The switching mechanism of a 250 A circuit breaker sits between two steel side plates, 1.5 mm thick and 30.4 mm apart inside, and one kind of cross pin has to tie them at three places through 3.05 mm holes, with 1.1 mm free outside each plate. At the first place a 2 mm thick cradle with a 4.1 mm bore swings 21° at mid-span, at the second a latch of the same thickness and bore swings 15°, each between two sleeves 14 mm long with 4.2 mm bores, and at the third the bare pin stops the handle lever and the thrown cradle. With the breaker closed, the toggle lifts the cradle and its sleeves with 420 N and the latch holds back 160 N, so 420 - 160 = 260 N acts near mid-span; 300,000 pins are needed a year.

All three places have the same plate gap, and both moving parts have the same bore, so one pin serves them all. It is cold headed from 16MnCr5, which suits 300,000 a year and can have a hard bearing surface with tails soft enough to rivet.

The shoulder is 4 mm in diameter and 30.4 mm long. Its ends seat on the plates and set their distance, and the 30 mm stack of sleeves and cradle or latch keeps 0.4 mm of end play. With 260 N at mid-span and no help from the riveted ends, the stress is 260 x 30.4 / 4 / 6.28 = 315 MPa, which asks for a strong steel.

At each end a 3 mm tail passes through the plate, leaving a step 0.5 mm wide as the seat. The riveted head is 4.5 mm across and only 0.6 mm high, so it stays inside the 1.1 mm beside the plate.

The part in OpenSCAD (millimetres):

```openscad
// Frame pin, drawn as riveted. It is headed with plain 3 mm tails, each 2.85 mm long:
// 1.5 for the plate and 0.6 x (4.5 / 3)^2 = 1.35 to form the riveted head.

$fn = 96;

SHEET = 1.5;
PIN_D = 3;
SHOULDER_D = 4;
HEAD_D = 4.5;
HEAD_H = 0.6;
FRAME_X = 15.2;
length = 2 * FRAME_X;
ends = [-1, 1];

module rivet() {
    cylinder(d = SHOULDER_D, h = length, center = true);

    // The pin runs through the shoulder and halfway into both heads
    cylinder(d = PIN_D, h = length + 2 * SHEET + HEAD_H, center = true);

    for (end = ends)
        translate([0, 0, end * (length / 2 + SHEET + HEAD_H / 2)])
            cylinder(d = HEAD_D, h = HEAD_H, center = true);
}

rivet();
```
